The link between shoulder and elbow of a 6 kg welding robot hangs on one side of both joints. Datum: the shoulder axis, in the plane of both reducers' output faces; x forward, z up, mm.

- Shoulder output at (0, 0): face Ø136, pilot Ø60 × 4, twelve M10 on Ø108, 6 mm dowel on that circle in front.
- Elbow output at (0, 620): face Ø108, pilot Ø50 × 4, ten M8 on Ø84, dowel likewise.
- Peak torque 1,500 N m at the shoulder. Stiffness matters more than mass.
- Stop blocks stand up to 30 inboard of the plane: radius 116 about the shoulder, 28 kN; radius 89 about the elbow, 15 kN. The arm strikes them 12° behind upright, and straight down from the elbow.
- At full fold an elbow boss, Ø62, the conduit's inlet, reaches 30 outboard at (−108, 575).
- A 6 mm gauge pin through the arm sets each axis's zero, in the same directions as the stops: at radius 108 about the shoulder and 89 about the elbow.
- Each reducer's grease leaves through the arm on the joint's axis, at an M10×1 plug.
- A 32 mm cable sleeve runs protected from joint to joint; a 45 mm conduit is clamped outside.
- 800 a year.

Stiffness leads, so I choose ductile iron and a closed section. Between the joints the arm is a box of 113 × 60 mm with walls of 8 to 11 mm. Its section modulus is about 79,000 mm³, so even a blow on the shoulder's stop, 28 kN × 116 mm = 3,250 N m, gives only some 41 MPa.

The box is also the sleeve's tunnel. It opens into a pocket at each joint, from which the reducer screws are reached through 18 mm webs. Sand casting forms the tunnel with a core, and two 40 mm windows in the inner wall support that core.

Both reducer faces lie in one plane and are cut in one set-up, which keeps the axes parallel. Pilot bores are 5.5 mm deep, to leave room for an O-ring under each 4 mm pilot.

Cast lugs reach 26 mm inboard to meet the stop blocks, with flanks that point at their axis so that they strike flat. A hollow of about 37 mm radius in the back clears the elbow's boss. Two milled pads outside, each with two M5 threads, take the conduit's clamps.

The lugs also bend the wall they stand on. At 8 mm, the shoulder's block would press 21 mm from the middle of that wall, and 28 kN × 21 mm = 590 N m would bend it. Taken as a plate round a stiff boss of 25 mm radius, it would see about 0.95 × 590,000 / (25 × 8²) = 350 MPa, where common ductile irons yield at 250 to 320 MPa; the elbow's lug would be little better. So the wall grows inward to 14 mm under both lugs, from the web to 20 mm past the lug and across to the side walls. Its middle lies 24 mm from the block's push, and 28 kN × 24 mm = 670 N m gives about 0.95 × 670,000 / (25 × 14²) = 130 MPa. At the elbow, 15 kN × 25 mm = 375 N m on a boss of 15 mm radius gives about 120 MPa. 35 mm is left for the sleeve. The gauge-pin and fixture holes there run on through the thicker wall.

The model, in CadQuery:

```python
"""Lower arm. The shoulder axis is y, and outboard is -y; the plane of the reducers' output faces lies at y = -52."""

import math
import cadquery as cq


def facing(normal, x=0, y=0, z=0, angle=0):
    """The plane through (x, y, z) that looks along the normal, left or right; its x axis rises by the angle."""
    across, up = polar(1, angle)
    return cq.Plane(cq.Vector(x, y, z), cq.Vector(across, 0, up), cq.Vector(*normal))


def polar(radius, angle):
    return radius * math.cos(math.radians(angle)), radius * math.sin(math.radians(angle))


def ring(circle, count, start=0):
    return [polar(circle / 2, start + k * 360 / count) for k in range(count)]


def corners(length, width):
    return [(length / 2, width / 2), (-length / 2, width / 2), (-length / 2, -width / 2), (length / 2, -width / 2)]


LEFT = (0, 1, 0)
RIGHT = (0, -1, 0)
PITCH = {3: 0.5, 4: 0.7, 5: 0.8, 6: 1, 8: 1.25, 10: 1.5, 12: 1.75, 16: 2}
CLEAR = {3: 3.4, 4: 4.5, 5: 5.5, 6: 6.6, 8: 9, 10: 11, 16: 18}
DRAFT = 1.5
STOCK = 3  # on the faces of a casting that are cut
LEAD = 0.5  # lead-in chamfer of seats and spigots
PRINT = 25  # how far a cored room runs out past the skin
ARM_L = 620
J2_RV = dict(reach=30, pilot=60, out_circle=108, out_count=12, out_m=10)
J3_RV = dict(reach=30, pilot=50, out_circle=84, out_count=10, out_m=8)
SPIGOT_H = 4  # height of the pilot on a reducer's output
DOWEL_D = 6
PIN_PLAY = 0.1
ZERO_PIN_D = 6
LARGE_STOP, SMALL_STOP = dict(wide=44, radius=116, lug=11), dict(wide=26, radius=89, lug=10)
PLUG_M = 10
CORD, SQUEEZED = 2, 0.75  # O-rings
SEAT_Y = -22
J2_LUG_ANGLE = -12
J2_ZERO_R = 108
ARM_IN, ARM_PARTING, ARM_OUT, ARM_WALL = -55, -78, -115, 8
ARM_SEAT_Y, ARM_WEB_Y = SEAT_Y - J2_RV["reach"], -70
HUB_R, TOP_HUB_R = 92, 71
ARM = [(0, 0, HUB_R), (160, 255, -187), (500, 278, -527), (0, ARM_L, TOP_HUB_R), (330, 290, 470)]
LOWER_POCKET = [(0, 0, 76), (-66, 118, 34)]
UPPER_POCKET = [(0, ARM_L, 57), (-56, 482, 33)]
TIE_AT = (-29, 475)
ARM_TUNNEL = [(0, 0, 70), *[(x, z, r - 10) for x, z, r in ARM[1:3]], (0, ARM_L, 52), (*ARM[4][:2], ARM[4][2] - 10)]  # its walls run out into those of the pockets
TUNNEL_DEPTH, ARM_WINDOW_D, ARM_WINDOWS = 41, 40, [(-82, 245), (-78, 350)]  # they bear the tunnel's core
CLAMPS = [(-76, 186, -14), (-70, 408, 13)]  # x, z, lean
CLAMP_Y = -117
CLAMP_W = 22
LUG_Y = SEAT_Y - 4
LUGS = [(0, LARGE_STOP, 90 - J2_LUG_ANGLE), (ARM_L, SMALL_STOP, -90)]  # height of the axis, stop, direction
LUG_WALL = 14  # the inner wall under the lugs, which their stops' blows bend
LUG_FLOORS = [[(54, 60, 5), (-10, 154, 5), (-107, 134, 5), (-91, 60, 5)], [(12, 503, 5), (46, 575, 5), (-72, 575, 5), (-91, 503, 5)]]  # where it is so thick; their edges end inside webs and side walls
INLET_ROOM = (-108, 575, 36)  # hollow in the arm's back that clears the elbow's inlet until the buffer is squeezed home
ARM_FACES = [(0, 160), (ARM_L, 130)]  # z, diameter
ARM_WEBS = [(0, 136), (ARM_L, 105)]
ARM_TIES = [(-72, 128), TIE_AT, (-62, 88), (-38, 520)]  # for the fixture's screws; the second then takes the sleeve's tie
INLET_Y = -82


def contour(circles, grow=0):
    """The outline of a chain of arcs (x, y, radius) and their tangents, anticlockwise; a negative radius is hollow."""
    rounds = [(cq.Vector(x, y), radius + grow) for x, y, radius in circles]
    runs = []
    for (a, ra), (b, rb) in zip(rounds, rounds[1:] + rounds[:1]):
        way = b - a
        out = cq.Vector(*polar(1, math.degrees(math.atan2(way.y, way.x) - math.acos((ra - rb) / way.Length))))
        runs.append((a + out * ra, b + out * rb))
    outline = cq.Workplane("XY").moveTo(runs[0][0].x, runs[0][0].y)
    for (_, end), (after, _) in zip(runs, runs[1:] + runs[:1]):
        outline = outline.lineTo(end.x, end.y).tangentArcPoint(after, relative=False)
    return outline.close()


def oblong(x, y, length, width, radius):
    """The chain of a rectangle with round corners."""
    return [(x + u, y + v, radius) for u, v in corners(length - 2 * radius, width - 2 * radius)]


def slab(circles, plane, depth, edge=0, grow=0, draft=DRAFT):
    """A contour drawn out from a plane with draft (backward if depth is negative), its far edge rounded."""
    body = contour(circles, grow).extrude(abs(depth), taper=draft)
    if edge:
        body = body.faces(">Z").edges().fillet(edge)
    if depth < 0:
        body = body.mirror("XY")
    return cq.Workplane(obj=body.val().moved(plane.location))


def post(plane, radius, height, edge=0):
    """A round boss with draft."""
    top = radius - height * math.tan(math.radians(DRAFT))
    body = cq.Workplane(obj=cq.Solid.makeCone(radius, top, height))
    if edge:
        body = body.faces(">Z").edges().fillet(edge)
    return cq.Workplane(obj=body.val().moved(plane.location))


def side(y):
    """The plane of side views (x, z) at y; it looks to the right."""
    return facing(RIGHT, y=y)


def seams(body, *shapes):
    """The edges of a body along which the shapes that it was made from meet."""
    old = cq.Compound.makeCompound([edge for shape in shapes for edge in shape.edges().vals()])
    return body.edges().filter(lambda e: old.distance(cq.Vertex.makeVertex(*e.positionAt(0.5).toTuple())) > 1e-3)


def blend(radius, body, shape):
    """Adds a shape to the casting, with a fillet where they meet."""
    return seams(body.union(shape), body, shape).fillet(radius)


def bore(face, d, depth, spots=((0, 0),), over=0, lead=0):
    """The tools for round holes at spots on a face; they start above it by over, or with a lead-in chamfer."""
    r = d / 2
    mouth = [(r + lead, over), (r, -lead)] if lead else [(r, over)]
    profile = [(0, over), *mouth, (r, -depth), (0, -depth)]
    tool = cq.Workplane("XZ").polyline(profile).close().revolve(360, (0, 0, 0), (0, 1, 0)).val()
    return cq.Workplane(face).pushPoints(list(spots)).eachpoint(lambda loc: tool.moved(loc), True)


def tap(face, m, depth, spots=((0, 0),), fine=0):
    """The tools for threaded through holes."""
    return bore(face, m, depth + 3 * (fine or PITCH[m]), spots, over=1)


def lug(z, stop, angle, corner=5):
    """The chain of an arm's lug, whose flanks point at its axis."""
    inner, outer = stop["radius"] - stop["wide"] / 2 + corner + 1, stop["radius"] + stop["wide"] / 2 - corner
    spots = [polar(r, angle + way * (stop["lug"] - math.degrees(math.asin(corner / r)))) for r, way in ((inner, -1), (outer, -1), (outer, 1), (inner, 1))]
    return [(x, z + y, corner) for x, y in spots]


def arm_bosses():
    """The webs that the reducers' screws clamp, the thicker wall under the lugs, and the wall behind the inlet's hollow."""
    floor = ARM_IN - ARM_WALL + 1
    bosses = [*[post(facing(RIGHT, 0, floor, z), d / 2 - 2, floor - ARM_WEB_Y + STOCK) for z, d in ARM_WEBS],
              *[slab(outline, side(floor), LUG_WALL - ARM_WALL + 1) for outline in LUG_FLOORS],
              slab(oblong(0, 0, 21, 64, 10), facing(RIGHT, INLET_ROOM[0] + INLET_ROOM[2], floor, INLET_ROOM[1] - 8, -12.5), floor - INLET_Y + 14, 5)]
    return cq.Workplane("XY").newObject([boss.val() for boss in bosses])


def arm_skin():
    parting, floor = side(ARM_PARTING), ARM_IN - ARM_WALL
    skin = slab(ARM, parting, ARM_PARTING - ARM_OUT, 11).union(slab(ARM, parting, ARM_PARTING - ARM_IN, 10))
    for z, d in ARM_FACES:
        skin = blend(3, skin, post(facing(LEFT, 0, ARM_IN - 2, z), d / 2 - 3, ARM_SEAT_Y - ARM_IN + 2 + STOCK))
    for x, z, lean in CLAMPS:
        skin = blend(3, skin, slab(oblong(0, 0, 56, CLAMP_W + 6, 6), facing(RIGHT, x, CLAMP_Y + 4, z, -lean), 4 + STOCK - 1))
    for z, stop, angle in LUGS:
        skin = blend(3, skin, slab(lug(z, stop, angle), side(ARM_IN - 2), ARM_IN - 2 - LUG_Y, 2))
    for pocket in (LOWER_POCKET, UPPER_POCKET):
        hollow = slab(pocket, side(ARM_OUT - 1), ARM_OUT - 1 - floor, 4, 1.5)
        skin = seams(skin.cut(hollow), skin, hollow).fillet(3)
    return skin.union(arm_bosses())


def arm_rooms():
    """The tunnel that leads the cable sleeve from pocket to pocket, with its windows, and the hollow for the elbow's inlet."""
    room = slab(ARM_TUNNEL, side(ARM_IN - ARM_WALL), TUNNEL_DEPTH, draft=0).faces("|Y").edges().fillet(6)
    room = room.cut(arm_bosses())
    for x, z in ARM_WINDOWS:
        room = room.union(cq.Workplane(facing(LEFT, x, ARM_PARTING, z)).circle(ARM_WINDOW_D / 2).extrude(ARM_IN - ARM_PARTING + PRINT))
    x, z, radius = INLET_ROOM
    return [room, post(facing(RIGHT, x, ARM_IN + 2, z), radius + 1, ARM_IN + 2 - INLET_Y + 4, 3)]


arm = arm_skin()
for room in arm_rooms():
    arm = arm.cut(room)

arm = arm.cut(bore(side(ARM_IN - ARM_WALL), CLEAR[6], ARM_WALL, ARM_TIES, over=LUG_WALL - ARM_WALL + 1))

# the reducers' seats, pilots and pins
pilot_depth = SPIGOT_H + SQUEEZED * CORD
for (z, d), unit in zip(ARM_FACES, (J2_RV, J3_RV)):
    seat = facing(LEFT, 0, ARM_SEAT_Y, z)
    arm = arm.cut(bore(seat, d, 0, over=STOCK + 1))
    arm = arm.cut(bore(seat, unit["pilot"], pilot_depth, lead=LEAD))
    arm = arm.cut(bore(seat, DOWEL_D + PIN_PLAY, 7, [(unit["out_circle"] / 2, 0)], lead=LEAD))

# the zero pins' holes in the lugs
for (z, _, angle), radius in zip(LUGS, (J2_ZERO_R, SMALL_STOP["radius"])):
    x, rise = polar(radius, angle)
    arm = arm.cut(bore(facing(LEFT, x, LUG_Y, z + rise), ZERO_PIN_D, LUG_Y - ARM_IN + LUG_WALL + 2, lead=LEAD))

# the webs, with the reducers' screws and vents
for (z, d), unit in zip(ARM_WEBS, (J2_RV, J3_RV)):
    web = facing(RIGHT, 0, ARM_WEB_Y, z)
    arm = arm.cut(bore(web, d, 0, over=STOCK + 1))
    arm = arm.cut(bore(web, CLEAR[unit["out_m"]], ARM_SEAT_Y - ARM_WEB_Y, ring(unit["out_circle"], unit["out_count"], 180 / unit["out_count"])))
    arm = arm.cut(tap(web, PLUG_M, ARM_SEAT_Y - pilot_depth - ARM_WEB_Y, fine=1))

# the pads of the sleeve's clamps
for x, z, lean in CLAMPS:
    pad = facing(RIGHT, x, CLAMP_Y, z, -lean)
    arm = arm.cut(slab(oblong(0, 0, 70, 44, 10), pad, STOCK + 1, draft=0))
    arm = arm.cut(tap(pad, 5, 13, [(-9, 0), (9, 0)]))

result = arm
```
